One person lifts a sewer crawler of nearly 29 kg by a handle that folds down over its tail. Hinged links at both sides carry the handle's ends.

Positions are for the folded handle: x rearward and z up from the middle axle, y from the midplane.

- Links: 8 mm wide at y ±89. The handle lies on them at z 66.5, with M4 screws from below at x 60, 72 and 84. Ahead of x 52 the links rise to z 76.5.
- A crossbar, 4 mm thick, is screwed underneath at x 214 and rests on the tail.
- Load: 282 N, pulled at the middle of the grip, away from the links.
- Wheels reach z 65 below it, and larger ones begin at y 118.
- Arm pivots reach out to y 83 near x 67.
- The tail ends at x 232; a gloved hand must get round the grip.
- Weather, sewage, hosing.
- 200 a year.

A single bent bar gives legs and grip without a weld to crack or trap dirt. I use 304 flat bar, 8 × 10 mm, bent the easy way to a half circle of 89 mm radius, so its legs run straight onto the links.

The bar stands 10 mm high, flush with the links' tops. It is 8 mm wide, as they are, which keeps 2 mm from the arm pivots and 25 mm from the large wheels. Underneath, the wheels pass with 1.5 mm to spare.

Taken as a simple beam, the grip sees 141 N × 89 mm = 12.5 N m. Over 10 × 8² / 6 that is about 118 MPa, well under the yield of 304.

The grip's inside lies at x 261.5, 29.5 mm behind the tail, and at y ±25 there are still 25 mm, so the middle fingers of a gloved hand get in while it is folded. Once the handle is up, the whole hand goes round. Three M4 threads in each leg take the links, and one on each side of the curve, at y ±84.1, takes the crossbar.

On the bare bar, the crawler's 282 N would press square edges into the fingers. Rounding them isn't enough, as the bar is only 10 mm high and such a weight wants a grip about 25 mm thick. So a grip of chloroprene rubber, which stands weather and grease, is moulded and bonded onto the middle of the curve, with no gap for dirt. It is 25 mm in diameter and 120 mm long. The bar runs through it at its full section, so the steel's stress stays at 118 MPa.

CAD program (CadQuery, mm):

```python
"""Handle."""

import math
import cadquery as cq

HANDLE_Y = 89
HANDLE_Z = 66.5
HANDLE_W = 8
HANDLE_H = 10
HANDLE_START = 52
HANDLE_BEND = 185
HANDLE_SCREWS = (60, 72, 84)
GRIP_D = 25
GRIP_LENGTH = 120  # along the middle of the bar
CROSSBAR_X = 214
CROSSBAR_Y = round(math.sqrt(HANDLE_Y**2 - (CROSSBAR_X - HANDLE_BEND) ** 2), 2)
SIDES = (-1, 1)

out, inside, top = HANDLE_Y + HANDLE_W / 2, HANDLE_Y - HANDLE_W / 2, HANDLE_Z + HANDLE_H

bar = (
    cq.Workplane("XY", origin=(0, 0, HANDLE_Z))
    .moveTo(HANDLE_START, -out)
    .lineTo(HANDLE_BEND, -out)
    .threePointArc((HANDLE_BEND + out, 0), (HANDLE_BEND, out))
    .lineTo(HANDLE_START, out)
    .lineTo(HANDLE_START, inside)
    .lineTo(HANDLE_BEND, inside)
    .threePointArc((HANDLE_BEND + inside, 0), (HANDLE_BEND, -inside))
    .lineTo(HANDLE_START, -inside)
    .close()
    .extrude(HANDLE_H)
    .faces(">Z")
    .workplane(origin=(0, 0, top))
    .pushPoints([(x, s * HANDLE_Y) for x in HANDLE_SCREWS for s in SIDES] + [(CROSSBAR_X, s * CROSSBAR_Y) for s in SIDES])
    .hole(4)
)

# The grip is rubber, moulded onto the steel bar, which runs through it at its full section
turn = math.degrees(GRIP_LENGTH / HANDLE_Y)
grip = (
    cq.Workplane("XZ", origin=(HANDLE_BEND, 0, (HANDLE_Z + top) / 2))
    .moveTo(HANDLE_Y, 0)
    .circle(GRIP_D / 2)
    .revolve(turn, (0, 0), (0, 1))
    .rotate((HANDLE_BEND, 0, 0), (HANDLE_BEND, 0, 1), -turn / 2)
)

result = bar.union(grip)
```
